Four L-shaped sensor bars hang under the corners of a delivery robot's tub, each placed as the mirror image of its neighbours. Each needs a seal on top, where leads and screws enter the tub. Coordinates are from the robot's middle, for the front left bar.

- Bar's flat top: 16 mm wide, outer edges at x 332 and y 206, outer corner radius 30. It runs from y 0 round to x 255, but its last 12 mm there are rounded off.
- Sensor leads, whose plugs need a 6 mm hole: (321, 70) and (315.4, 189.4).
- Screws at (324, 30), (324, 140) and (275, 199), each in a washer of 10 mm diameter that keeps bar and tub 2 mm apart.
- The holes for leads and screws run right through the bar. Potting closes those of the leads; those of the screws, 3.4 mm wide, are open below.
- Spray from the wheels reaches it.
- 160 a year in all, preferably of one kind.

Water must not follow the leads or screws into the tub, so the seal covers the bar's whole flat top instead of ringing each hole. It is closed-cell EPDM sponge sheet of 3 mm, which the washers let squeeze to 2 mm; open cells would still let water through at that squeeze.

The outline is the bar's own L, 16 mm wide. It stops at x 267, where the bar's end begins to round away and could no longer press on it. Three 10 mm holes fit round the washers, which carry the screws' force past the foam. Two 6 mm holes pass the sensors' plugs. The seal can't stop water that climbs a screw's thread from the open hole below it, so once the screws are in, neutral-cure silicone must close those three holes from below.

A flat sheet has no hand: turned over, the same piece fits the opposite bar, so one cutting file serves all four. Laser cutting needs no die for 160 a year. The sheet must be free of chloroprene, which is often blended with EPDM and gives off hydrogen chloride under the laser.

CAD program (CadQuery, mm):

```python
"""Bar gasket."""

import math
import cadquery as cq

GASKET_T = 3
SLEEVE_D = 10
BAR_X = 332
BAR_Y = 206
BAR_BACK = 255
BAR_T = 16
BAR_R = 30
BAR_END_R = 12
SONAR_L = 9
SONAR_Y = 70
SONAR_TAGS = 4
SONAR_HOLE = 6
BAR_SCREWS = [(BAR_X - BAR_T / 2, 30), (BAR_X - BAR_T / 2, 140), (BAR_BACK + 20, BAR_Y - 7)]


def sin(degrees):
    return math.sin(math.radians(degrees))


def cos(degrees):
    return math.cos(math.radians(degrees))


def polar(radius, angle):
    return radius * cos(angle), radius * sin(angle)


def sonar_places():
    """Middle of each sensor's face in a bar, and the angle at which it looks out."""
    x, y = polar(BAR_R, 45)
    return [((BAR_X, SONAR_Y), 0), ((BAR_X - BAR_R + x, BAR_Y - BAR_R + y), 45)]


SONAR_LEADS = [(x - (SONAR_L + SONAR_TAGS / 2) * cos(a), y - (SONAR_L + SONAR_TAGS / 2) * sin(a)) for (x, y), a in sonar_places()]


def bar_plan(start):
    return (
        cq.Workplane("XY")
        .moveTo(BAR_X, 0.2)
        .lineTo(BAR_X, BAR_Y - BAR_R)
        .tangentArcPoint((BAR_X - BAR_R, BAR_Y), relative=False)
        .lineTo(start, BAR_Y)
        .lineTo(start, BAR_Y - BAR_T)
        .lineTo(BAR_X - BAR_R, BAR_Y - BAR_T)
        .tangentArcPoint((BAR_X - BAR_T, BAR_Y - BAR_R), relative=False)
        .lineTo(BAR_X - BAR_T, 0.2)
        .close()
    )


gasket = (
    bar_plan(BAR_BACK + BAR_END_R)
    .extrude(GASKET_T / 2, both=True)
    .faces(">Z")
    .workplane(origin=(0, 0, 0))
    .pushPoints(SONAR_LEADS)
    .hole(SONAR_HOLE)
    .faces(">Z")
    .workplane(origin=(0, 0, 0))
    .pushPoints(BAR_SCREWS)
    .hole(SLEEVE_D)
)

result = gasket
```
